We need the large gear in a syringe pump's drive. It turns the lead screw at a quarter of the motor's speed. Distances run along the screw from its gear end.

- **Screw:** 5 mm, with a flat (4.3 mm across) that ends at 11.7. A retaining clip's inner face lies at 2.35.
- **Pinion:** PA6, 18 teeth, module 0.6, 20 degrees, from 2.5 to 9.1. Its axis is 27.15 mm from the screw's.
- **Sensor:** reflective, 5 mm across, 14 mm from the screw's axis. Its face is at 12.5 and looks back at the gear. The controller needs eight pulses a turn.
- **Room:** screw heads begin at 12.3.

The screw normally takes 86 N mm at up to 30 rpm. If the head jams, the motor stalls at 75 N mm, so the gear sees 300. It runs inside a closed case at 5 to 40 °C. We build 10,000 pumps a year with one gear each.

A quarter of the speed from 18 teeth takes 72, and module 0.6 gives a 43.2 mm pitch circle. The teeth are 0.05 mm thinner than standard and the centres 0.15 mm wider, so the pair cannot bind.

I mould it in acetal, which slides well on a nylon pinion; the quantity pays for the tool. The teeth are 5 mm wide and lie within the pinion's 6.6 mm. A stall puts 300 / 21.6 = 14 N on them, or 14 / (5 x 0.6 x 0.43) = 11 N/mm² at the root.

The web is 2 mm thick, the rim under the teeth and the hub's wall about 2.3 mm, so they cool evenly. Eight 5 mm holes in the web, 14 mm from the axis, give the sensor its pulses.

The D-shaped bore is 0.08 mm under the shaft and grips without play. The 9 mm hub fits between the clip and the end of the flat with 0.35 mm to spare.

The part in build123d (millimetres):

```python
"""Wheel. z = 0 is the hub's end at the clip, 2.5 mm from the screw's gear end; z runs along the screw toward the sensor."""

from math import acos, cos, degrees, pi, radians, tan
from build123d import *

DRAFT = 1
SCREW_AT = (0, -19)
JOURNAL = 5
MODULE = 0.6
WHEEL_TEETH = 72
TURN_SENSOR_AT = (-14, -19)


def post(at, d, z0, z1, taper=DRAFT):
    """A round boss or cored hole, d across at z0, that narrows by its draft toward z1."""
    base, high = Plane((*at, z0), z_dir=(0, 0, z1 - z0)), abs(z1 - z0)
    return Solid.make_cone(d / 2, d / 2 - high * tan(radians(taper)), high, base) if taper else Solid.make_cylinder(d / 2, high, base)


def slab(sketch, z0, z1, taper=DRAFT):
    """The sketch at z0, drawn to z1 with draft."""
    base = Plane((0, 0, z0), z_dir=(0, 0, z1 - z0))
    with BuildPart() as part:
        extrude(sketch.moved(Pos(0, 0, z0)), abs(z1 - z0), dir=base.z_dir)
        if taper:
            draft(part.faces().filter_by(Plane.XY, reverse=True), base, taper)
    return part.part


def gear(module, teeth):
    """Involute teeth of 20 degrees, thinned by 0.08 module for backlash; one tooth points along x."""
    pitch = module * teeth / 2
    base, root, tip = pitch * cos(radians(20)), pitch - 1.25 * module, pitch + module
    involute = lambda r: tan(acos(min(base / r, 1))) - acos(min(base / r, 1))
    half = lambda r: (pi / 2 - 0.08) / teeth + involute(pitch) - involute(r)
    radii = [max(base, root), pitch, tip]
    with BuildSketch() as wheel:
        with BuildLine():
            for k in range(teeth):
                at = lambda r, side, k=k: Vector(r, 0).rotate(Axis.Z, degrees(2 * pi * k / teeth + side * half(r)))
                for side in (-1, 1):
                    ThreePointArc(*[at(r, side) for r in radii])
                    if base > root:
                        Line(at(root, side), at(base, side))
                Line(at(tip, -1), at(tip, 1))
                Line(at(root, 1), at(root, -1, k + 1))
        make_face()
    return wheel.sketch


def d_shaft(d, flat, z0, z1):
    with BuildPart() as shaft:
        add(post((0, 0), d, z0, z1, 0))
        split(bisect_by=Plane.XZ.offset(d / 2 - flat), keep=Keep.TOP)
    return shaft.part


WHEEL_FLAT = 4.3
WHEEL_HUB = 9

with BuildPart() as wheel:
    add(slab(gear(MODULE, WHEEL_TEETH), 1, 6, 0))
    add(post((0, 0), MODULE * WHEEL_TEETH - 6, 6, 3), mode=Mode.SUBTRACT)
    add([post((0, 0), JOURNAL + 4.5, 1, WHEEL_HUB), post((0, 0), JOURNAL + 4.5, 1, 0)])
    with PolarLocations(SCREW_AT[0] - TURN_SENSOR_AT[0], 8):  # counted by the rotation sensor
        Cylinder(2.5, 8, mode=Mode.SUBTRACT)
    add(d_shaft(JOURNAL - 0.08, WHEEL_FLAT - 0.06, 0, WHEEL_HUB), mode=Mode.SUBTRACT)

result = wheel.part
```
